Lower body half of an indoor toy quadcopter. Datum: floor under the centre; y to the tail, z up, mm.
- Four motors, 7.0 dia x 20, upright at (±36.3, ±36.3), feet at z 12.95. Hold them before the lid comes. Each sheds 1.2 W and pulls 5 N in a crash.
- Lid: seam z 21, 46.4 dia. 1.4 screws enter from below, 8.2 outboard of each motor (lid from z 23) and at (±13.2, ±9), where 3.2 pillars reach z 17.
- Circuit board: underside z 23, screws at (0, -14.5) and (0, 12.5).
- Nose and tail domes: ears 17.2 x 5 x 1, at y ±(25.9 to 26.9), centred z 23.6, on round skirts of 12.9 dia.
- Skid pegs: 2.0 dia, 2.8 long, at (±15.6, ±18), belly z 16.
- Cell below: top z 14.3, y -20 to 23, lift 1. Central pad 8.6 x 15 x 4, tilted 10° up toward the tail, underside z 14.2 in the middle.
- Lead pairs: 0.8 from each motor; 1.3 leaving at (-12.8, 26.5).
- 100,000 yearly.

The motors must stand upright before the lid arrives, so each gets a cup with six crush ribs. They close to a 6.9 mm circle over a straight 2.5 mm land and grip the 7.0 mm can, which stands on a ledge. Six slots, about 2 mm wide, let air reach the can and carry off its heat.

The shell is moulded in ABS with 1.0 mm walls and draft away from the seam. ABS takes the thread-forming board screws in 1.1 mm pilots. Lugs beside the cups take the outer screws, with their heads sunk 1.2 mm.

The inner parts load from above. Open forks take the dome ears, and slots of 1.4 mm in the arms pinch two 0.8 mm leads clear of the seam. A comb and a notch hold the power pair. Rings on the floor centre the lid's pillars, and a 1.3 mm lip on each flank sets its rim.

Under the belly, a sloping pocket takes the pad. Two swells, 0.7 mm deep, leave the cell 1.0 mm to lift.

CAD program (FreeCAD, mm):

```python
"""Lower shell."""

import math
import FreeCAD as App
import Part
from FreeCAD import Vector

ROTOR_XY = 36.3
ROTOR_R = ROTOR_XY * math.sqrt(2)
CORNERS = [(-1, -1), (1, -1), (1, 1), (-1, 1)]  # signs of x and y at the four corners
WALL, DRAFT = 1.0, 1.5
SEAM_Z = 21.0
BELLY_Z = 16.0
DRUM_R = 23.2
BELLY_R = 19.5
BILGE_Z = 18.8
SHOULDER_ANGLE = 55.5
SHOULDER_PLAN = [(17.0, 14.3), (30.0, 4.4)]  # radius, half width
SHOULDER_TOP = [(17.0, 30.3), (22.0, 30.3), (29.0, 28.5), (30.0, 26.8)]  # radius, height
SHOULDER_BOTTOM = [(17.0, 16.5), (20.0, 16.5), (30.0, 18.1)]
ARM_ROOT_R, ARM_LAP = 29.5, 3.0
ARM_HALF, ARM_TOP, ARM_BOTTOM = (2.5, 3.7), (26.1, 27.1), (20.0, 18.4)  # at the rotor axis, at the shoulder
EDGE_R = 0.5
HOOD_Y, HOOD_R, HOOD_LIP_Y = 25.7, 11.4, 34.0
HOOD_SHAPE, CHIN_SHAPE = (11.0, 22.0, 5.4, 30.8), (5.2, 32.0, 2.5, 28.3)  # height, crown radius, corner radius, y of the mouth at that height
LIP_H, LIP_SPAN, PLAY = 1.3, 36, 0.15
POD_R = 5.7
POD_ROOM_R = 4.4
POD_TOP = 34.1
POD_MOUTH_R = 2.6
CUP_KNEE_Z, CUP_FOOT_R, CUP_FOOT_Z = 18.8, 4.35, 11.2
SLOTS, SLOT_W, SLOT_TOP = 6, 1.9, 18.5
LUG_AT = 8.2
LUG_Z = 23.0
LUG_FOOT_D = 4.9
LUG_FOOT_Z = 20.3
MOTOR_D = 7.0
MOTOR_Z = 12.95
MOTOR_PLAY = 0.12
FOOT_GUIDE = 1.8
CRUSH_RIB_W, CRUSH_LEAD, CRUSH_DRAFT, CRUSH_LAND, MOTOR_PRESS = 1.1, 0.9, 0.6, 2.5, 0.1  # the ribs close in to a straight land over the ledge, which has the whole press
EYE_R = 6.4
EYE_Z = 23.6
EYE_BACK_Y = 25.9
EAR_X, EAR_H, EAR_T = 8.6, 5.0, 1.0
PAD_W, PAD_L, PAD_T, PAD_Z, PAD_TILT = 8.6, 15.0, 4.0, 14.2, 10  # free thickness
SWELL_Y, SWELL_R, SWELL_H = 16.0, 6.0, 0.7
PEG_D = 2.0
PEG_X = 15.6
PEG_Y = 18.0
PILOT_D, CLEAR_D, COUNTERBORE_D, COUNTERBORE_H, BOSS_D = 1.1, 1.7, 3.1, 1.2, 3.2
BODY_SCREW_X, BODY_SCREW_Y = 13.2, 9.0
BOARD_Z = 23.0
BOARD_SCREWS = [(0.0, -14.5), (0.0, 12.5)]
BOARD_REST_X = 16.0
POLE_PITCH = 2.0
POWER_WIRE_D = 1.3
MOTOR_WIRE_D = 0.8
LEAD_X, LEAD_Z, NOTCH_Y, NOTCH_SQUEEZE = -12.8, 20.4, 26.5, 0.15
COMB_Y, COMB_L, COMB_SLOT, COMB_TOP = 21.5, 3.0, 1.0, 21.8
CLIPS_AT, CLIP_T, CLIP_SLOT, CLIP_Z, CLIP_TOP = (10.0, 15.0, 20.0), 1.2, 1.4, 22.9, 24.4  # along each arm, from the rotor's axis
SLOPE = math.tan(math.radians(DRAFT))


def polar(radius, angle, z=0.0):
    return Vector(radius * math.cos(math.radians(angle)), radius * math.sin(math.radians(angle)), z)


def rod(start, end, d):
    return Part.makeCylinder(d / 2, (end - start).Length, start, end - start)


def face(points):
    return Part.Face(Part.makePolygon([*points, points[0]]))


def turned(profile):
    """A solid of revolution about z from (radius, z) corners."""
    return face([Vector(r, 0, z) for r, z in profile]).revolve(Vector(), Vector(0, 0, 1), 360)


def across(profile, width):
    """A profile drawn out to both sides of its plane."""
    return face([Vector(x, -width / 2, z) for x, z in profile]).extrude(Vector(0, width, 0))


def tapered(outline, z0, z1, draft=DRAFT):
    """A prism on a convex outline that narrows from z0 to z1, with flat sides."""
    low = [Vector(x, y, z0) for x, y in outline]
    middle, step = sum(low, Vector()) * (1 / len(low)), abs(z1 - z0) * math.tan(math.radians(draft))
    inward = [(b - a).cross(Vector(0, 0, 1)).normalize() for a, b in zip(low, low[1:] + low[:1])]
    inward = [n if n.dot(middle - p) > 0 else n * -1 for n, p in zip(inward, low)]
    high = [p + (m + n) * (step / (1 + m.dot(n))) + Vector(0, 0, z1 - z0) for p, m, n in zip(low, inward[-1:] + inward, inward)]
    sides = [[low[k - 1], low[k], high[k], high[k - 1]] for k in range(len(low))]
    return Part.Solid(Part.Shell([face(corners) for corners in (low[::-1], high, *sides)]))


def trimmed(shape, base, normal):
    """What is left of a shape behind a plane."""
    return shape.cut(Part.makeCylinder(50, 50, base, normal))


def both_sides(half):
    """A closed outline from its half on the +y side."""
    return [*half, *[(x, -y) for x, y in reversed(half)]]


def block(x0, x1, half_width, z0, z1, draft=DRAFT):
    return tapered(both_sides([(x0, half_width), (x1, half_width)]), z0, z1, draft)


def lug(d, z0, z1):
    """A round-ended lug from a pod's axis out to its screw."""
    r = d / 2
    a, b, c, e = Vector(0, -r, z0), Vector(LUG_AT, -r, z0), Vector(LUG_AT, r, z0), Vector(0, r, z0)
    outline = Part.Wire([
        Part.LineSegment(a, b).toShape(),
        Part.Arc(b, Vector(LUG_AT + r, 0, z0), c).toShape(),
        Part.LineSegment(c, e).toShape(),
        Part.LineSegment(e, a).toShape(),
    ])
    return Part.Face(outline).extrude(Vector(0, 0, z1 - z0))


def spun(shape, angle):
    return shape.rotated(Vector(), Vector(0, 0, 1), angle)


def copies(shape, places):
    return [shape.translated(Vector(*place)) for place in places]


def at_pods(shape):
    """Copies at the four rotor axes, with x pointing outward."""
    return [spun(shape.translated(Vector(ROTOR_R, 0, 0)), 45 + 90 * k) for k in range(4)]


def both_ends(shape):
    return [shape, spun(shape, 180)]


def at_corners(shape):
    # mirror() works in the shape's own placement, which a compound leaves at the origin
    return both_ends(shape) + both_ends(Part.Compound([shape]).mirror(Vector(), Vector(1, 0, 0)))


ARM_ROOT = polar(ARM_ROOT_R, SHOULDER_ANGLE)
ARM_WAY = ARM_ROOT - Vector(ROTOR_XY, ROTOR_XY, 0)
ARM_PLACE = App.Placement(Vector(ROTOR_XY, ROTOR_XY, 0), App.Rotation(Vector(1, 0, 0), ARM_WAY))
BODY_SCREWS = [(sx * BODY_SCREW_X, sy * BODY_SCREW_Y, 0) for sx, sy in CORNERS]
CUP_FLOOR_Z = CUP_FOOT_Z + 0.9
PAD_PLACE = App.Placement(Vector(0, 0, PAD_Z), App.Rotation(Vector(1, 0, 0), PAD_TILT))


def shoulder(side, inset):
    """The faceted block between drum and arm, above (side 1) or below (-1) the seam."""
    (r0, w0), (r1, w1) = SHOULDER_PLAN
    narrower = inset * math.hypot(1, (w0 - w1) / (r1 - r0))
    plan = both_sides([(r0, w0 - narrower), (r1 - inset, w1 - narrower + inset * (w0 - w1) / (r1 - r0))])
    crest = [(r, z - side * inset * 1.05) for r, z in (SHOULDER_TOP if side > 0 else SHOULDER_BOTTOM)]
    if inset and side > 0:
        crest[-2:] = [(r - inset / 2, z) for r, z in crest[-2:]]
    solid = tapered(plan, SEAM_Z, SEAM_Z + side * 10).common(across([(r0, SEAM_Z), *crest, (crest[-1][0], SEAM_Z)], 4 * w0))
    return spun(solid, SHOULDER_ANGLE)


def arm(side, inset):
    """The tapered arm from a rotor axis into its shoulder."""
    length = ARM_WAY.Length + ARM_LAP + 2 * inset
    share = length / ARM_WAY.Length
    tip, root = ARM_TOP if side > 0 else ARM_BOTTOM
    start = 3.2
    height = lambda x: tip + (root - tip) * x / ARM_WAY.Length - side * inset
    plan = both_sides([(0, ARM_HALF[0] - inset), (length, ARM_HALF[0] + (ARM_HALF[1] - ARM_HALF[0]) * share - inset)])
    part = tapered(plan, SEAM_Z, SEAM_Z + side * 8)
    part = part.common(across([(start, SEAM_Z), (start, height(start)), (length, height(length)), (length, SEAM_Z)], 12))
    if not inset:
        part = part.makeFillet(EDGE_R, [e for e in part.Edges if e.Length > 15 and abs(e.CenterOfMass.z - SEAM_Z) > 0.1])
    return part.transformed(ARM_PLACE.toMatrix())


def hood(side, inset):
    """The domed hood over the nose ball or tail lens (side 1), or the chin under it (-1); its mouth leans back."""
    height, crown, corner, lip_y = HOOD_SHAPE if side > 0 else CHIN_SHAPE
    crown_r, corner_r = crown - inset, corner - inset
    middle = Vector(0, 0, side * (height - crown))  # of the crown
    foot = Vector(HOOD_R - inset, 0, 0)
    along, out = Vector(-SLOPE, 0, side).normalize(), Vector(1, 0, side * SLOPE).normalize()  # of the wall
    # the corner's centre lies corner_r inside both wall and crown
    start = foot - out * corner_r - middle
    reach = math.sqrt((crown_r - corner_r) ** 2 - start.dot(out) ** 2) - start.dot(along)
    radial = start + along * reach
    centre = middle + radial
    radial.normalize()
    wall_end, crown_end = centre + out * corner_r, centre + radial * corner_r
    top = middle + Vector(0, 0, side * crown_r)
    section = Part.Wire([
        Part.LineSegment(Vector(), foot).toShape(),
        Part.LineSegment(foot, wall_end).toShape(),
        Part.Arc(wall_end, centre + (out + radial).normalize() * corner_r, crown_end).toShape(),
        Part.Arc(crown_end, middle + (radial + Vector(0, 0, side)).normalize() * crown_r, top).toShape(),
        Part.LineSegment(top, Vector()).toShape(),
    ])
    dome = Part.Face(section).revolve(Vector(), Vector(0, 0, 1), 360)
    dome = trimmed(dome, Vector(0, HOOD_LIP_Y - HOOD_Y, 0), Vector(0, height, side * (HOOD_LIP_Y - lip_y)))
    return dome.translated(Vector(0, HOOD_Y, SEAM_Z))


def limbs(side, inset):
    return [*at_corners(shoulder(side, inset)), *at_corners(arm(side, inset)), *both_ends(hood(side, inset))]


def eye_room():
    """The room that the skirt of ball or lens takes."""
    return rod(Vector(0, EYE_BACK_Y - 2, EYE_Z), Vector(0, EYE_BACK_Y + 3, EYE_Z), 2 * (EYE_R + 2 * PLAY))


def crush_rib():
    """One of the ribs that hold a motor upright in its cup, from the ledge up to the seam; the can crushes its nose."""
    nose, half, taper = (MOTOR_D - MOTOR_PRESS) / 2, CRUSH_RIB_W / 2, SEAM_Z * math.tan(math.radians(CRUSH_DRAFT))
    land = MOTOR_Z + CRUSH_LAND
    rib = tapered(both_sides([(nose - 0.3, 0.15), (nose + 0.3, half), (POD_R, half)]), MOTOR_Z - 0.5, SEAM_Z + 0.5, 0.7)
    rib = rib.cut(turned([(0, 0), (nose, 0), (nose, land), (nose + taper, land + SEAM_Z), (0, land + SEAM_Z)]))
    return rib.cut(across([(nose - 0.1, SEAM_Z - CRUSH_LEAD), (nose + 0.7, SEAM_Z + 0.5), (nose + 0.7, SEAM_Z + 1), (nose - 0.1, SEAM_Z + 1)], 2))


def pad_pocket(wall=0.0):
    """The recess in the belly whose sloping roof carries the cell pad."""
    pocket = block(-PAD_W / 2 - 0.4 - wall, PAD_W / 2 + 0.4 + wall, PAD_L / 2 + 0.9 + wall, BELLY_Z - 1, SEAM_Z + 1)
    return trimmed(pocket, PAD_PLACE.multVec(Vector(0, 0, PAD_T + wall)), PAD_PLACE.Rotation.multVec(Vector(0, 0, 1)))


def lead_notch():
    """The power lead's way out, beside the tail hood and open to the seam; the upper shell's rim pinches the lead in it."""
    depth = POWER_WIRE_D - NOTCH_SQUEEZE
    return block(-POWER_WIRE_D, POWER_WIRE_D, 2, SEAM_Z - depth, SEAM_Z + 0.5, -4).translated(Vector(LEAD_X, NOTCH_Y, 0))


def lead_clip(along):
    """A fork in an arm's trough that pinches a motor's two leads, clear of the seam."""
    share = along / ARM_WAY.Length
    half = ARM_HALF[0] + (ARM_HALF[1] - ARM_HALF[0]) * share - WALL - PLAY - 0.05
    floor, slot, seat = ARM_BOTTOM[0] + (ARM_BOTTOM[1] - ARM_BOTTOM[0]) * share + WALL / 2, CLIP_SLOT / 2, CLIP_Z - MOTOR_WIRE_D / 2
    gap = [(slot, seat), (slot + 0.02, CLIP_TOP - 0.4), (slot + 0.35, CLIP_TOP + 0.1)]
    clip = block(along - CLIP_T / 2, along + CLIP_T / 2, half, floor, CLIP_TOP, 0.6)
    opening = across([*gap, *[(-y, z) for y, z in reversed(gap)]], 2 * CLIP_T)
    clip = clip.cut(spun(opening, 90).translated(Vector(along, 0, 0)))
    return clip.transformed(ARM_PLACE.toMatrix())


def lower_room():
    seat = (MOTOR_D + MOTOR_PLAY) / 2
    bore = [(0, SEAM_Z), (POD_ROOM_R, SEAM_Z), (POD_ROOM_R - 0.05, CUP_KNEE_Z), (seat + 0.03, MOTOR_Z + FOOT_GUIDE), (seat, MOTOR_Z), (POD_MOUTH_R, MOTOR_Z), (POD_MOUTH_R, CUP_FLOOR_Z), (0, CUP_FLOOR_Z)]
    rib = crush_rib()
    cup = turned(bore).cut([spun(rib, (180 + 360 * k) / SLOTS) for k in range(SLOTS)])
    way = block(-seat - 0.15, 0, SLOT_W / 2 - 0.05, MOTOR_Z + 1.4, CUP_FLOOR_Z, 3.5)
    way = way.common(turned([(0, CUP_FLOOR_Z), (seat - 0.15, CUP_FLOOR_Z), (seat, MOTOR_Z), (0, MOTOR_Z)]))
    cup = cup.fuse(way).removeSplitter()  # way out for the leads
    room = turned([(0, BELLY_Z + WALL), (BELLY_R - 0.35, BELLY_Z + WALL), (DRUM_R - WALL - 0.15, BILGE_Z + 0.5), (DRUM_R - WALL, SEAM_Z), (0, SEAM_Z)])
    room = room.multiFuse([*limbs(-1, WALL), *at_pods(cup)]).removeSplitter()
    return room.cut(pad_pocket(WALL))


seat = (MOTOR_D + MOTOR_PLAY) / 2
floor = BELLY_Z + WALL
ear_z = EYE_Z - EAR_H / 2

pod = turned([(0, SEAM_Z), (POD_R, SEAM_Z), (POD_R - 0.1, CUP_KNEE_Z), (CUP_FOOT_R + 0.07, CUP_FOOT_Z + 0.4), (CUP_FOOT_R - 0.35, CUP_FOOT_Z), (0, CUP_FOOT_Z)])
pod = pod.fuse(lug(LUG_FOOT_D, LUG_FOOT_Z, LUG_Z)).removeSplitter()
pod = pod.cut(Part.makeCylinder(POD_ROOM_R, 3, Vector(0, 0, SEAM_Z)))
slot = block(2, 8, SLOT_W / 2 + 0.07, CUP_FOOT_Z, SLOT_TOP, 1).cut(turned([(0, CUP_FOOT_Z), (seat - 0.4, CUP_FOOT_Z), (seat - 0.1, MOTOR_Z + 0.4), (seat - 0.1, SLOT_TOP), (0, SLOT_TOP)]))
pod = pod.cut([spun(slot, 360 / SLOTS * k) for k in range(SLOTS)])
lug_foot = Vector(LUG_AT, 0, LUG_FOOT_Z)
pod = pod.cut(Part.makeCylinder(CLEAR_D / 2, LUG_Z - LUG_FOOT_Z, lug_foot))
pod = pod.cut(Part.makeCylinder(COUNTERBORE_D / 2, COUNTERBORE_H, lug_foot))

# saddle: its forks take the ears of the ball or lens
ear_y = EYE_BACK_Y + EAR_T / 2
saddle = block(-EAR_X, EAR_X, EAR_T / 2, BELLY_Z, SEAM_Z - 0.3, 0.6).multiFuse([
    *both_ends(block(EYE_R + PLAY, EAR_X + 0.7, EAR_T / 2 + 1.1, BELLY_Z, EYE_Z + 0.6, 0.6)),
    # buttresses against a push on the dome
    *copies(block(-0.55, 0.55, 1.6, BELLY_Z, EYE_Z + 0.4, 0.6), [(side * (EAR_X - 0.7), -2.7, 0) for side in (-1, 1)]),
]).removeSplitter()
saddle = saddle.cut(block(-HOOD_R, HOOD_R, EAR_T / 2 + 0.1, ear_z, EYE_Z + 1, -1))
saddle = saddle.translated(Vector(0, ear_y, 0)).cut(eye_room())
saddle = saddle.common(hood(-1, WALL / 2).fuse(block(-HOOD_R, HOOD_R, HOOD_LIP_Y, SEAM_Z, POD_TOP, 0))).removeSplitter()

lip_r = DRUM_R - WALL - PLAY
lip = [(lip_r - 0.95, BILGE_Z - 0.6), (lip_r + 0.4, BILGE_Z + 0.4), (lip_r + 0.4, SEAM_Z), (lip_r, SEAM_Z), (lip_r - 0.05, SEAM_Z + LIP_H - 0.3), (lip_r - 0.35, SEAM_Z + LIP_H), (lip_r - 0.9, SEAM_Z + LIP_H)]
boss = [(0, floor - 0.5), (BOSS_D / 2 + 0.1, floor - 0.5), (BOSS_D / 2, BOARD_Z), (PILOT_D / 2 + 0.2, BOARD_Z), (PILOT_D / 2, BOARD_Z - 0.3), (PILOT_D / 2, floor), (0, floor)]
cup_r = BOSS_D / 2 + PLAY

# swell: one toward each end limits the cell's lift
swell = Part.makeCylinder(SWELL_R, PAD_W, Vector(-PAD_W / 2, SWELL_Y, BELLY_Z - SWELL_H + SWELL_R), Vector(1, 0, 0))
swell = trimmed(swell, Vector(0, 0, BELLY_Z + WALL / 2), Vector(0, 0, 1))

# comb: grips the power lead
comb = block(-POLE_PITCH - COMB_SLOT / 2, POLE_PITCH + COMB_SLOT / 2, COMB_L / 2, floor + 0.8, COMB_TOP, 0.6)
comb = comb.cut(copies(block(-COMB_SLOT / 2, COMB_SLOT / 2, COMB_L, LEAD_Z - POWER_WIRE_D, COMB_TOP, -0.6), [(-POLE_PITCH / 2, 0, 0), (POLE_PITCH / 2, 0, 0)]))

shell = turned([(0, BELLY_Z), (BELLY_R, BELLY_Z), (DRUM_R - 0.15, BILGE_Z), (DRUM_R, SEAM_Z), (0, SEAM_Z)])
shell = shell.multiFuse([*limbs(-1, 0), *at_pods(pod)]).removeSplitter()
shell = shell.cut([lower_room(), pad_pocket(), lead_notch()])
shell = shell.multiFuse([*both_ends(saddle), *both_ends(swell), comb.translated(Vector(LEAD_X, COMB_Y, 0))]).removeSplitter()
shell = shell.multiFuse([copy for along in CLIPS_AT for copy in at_corners(lead_clip(along))]).removeSplitter()

# lips and rings that set the upper shell
lip_face = face([Vector(r, 0, z) for r, z in lip])
lip_solid = spun(lip_face.revolve(Vector(), Vector(0, 0, 1), LIP_SPAN), -LIP_SPAN / 2)
ring = turned([(cup_r, floor - 0.5), (cup_r + 0.95, floor - 0.5), (cup_r + 0.9, floor + LIP_H), (cup_r + 0.2, floor + LIP_H), (cup_r, floor + LIP_H - 0.3)])
shell = shell.multiFuse([*both_ends(lip_solid), *copies(ring, BODY_SCREWS)]).removeSplitter()
shell = shell.cut(copies(rod(Vector(0, 0, BELLY_Z), Vector(0, 0, floor), CLEAR_D), BODY_SCREWS))

# posts of the board
posts = copies(turned(boss), BOARD_SCREWS)
rests = copies(block(-0.55, 0.55, 2, floor - 0.5, BOARD_Z, 0.6), [(-BOARD_REST_X, 0, 0), (BOARD_REST_X, 0, 0)])
shell = shell.multiFuse(posts + rests).removeSplitter()
shell = shell.cut(copies(Part.makeCylinder((PEG_D + 2 * PLAY) / 2, 4), [(sx * PEG_X, sy * PEG_Y, BELLY_Z) for sx, sy in CORNERS]))

result = shell
Part.show(result)
```
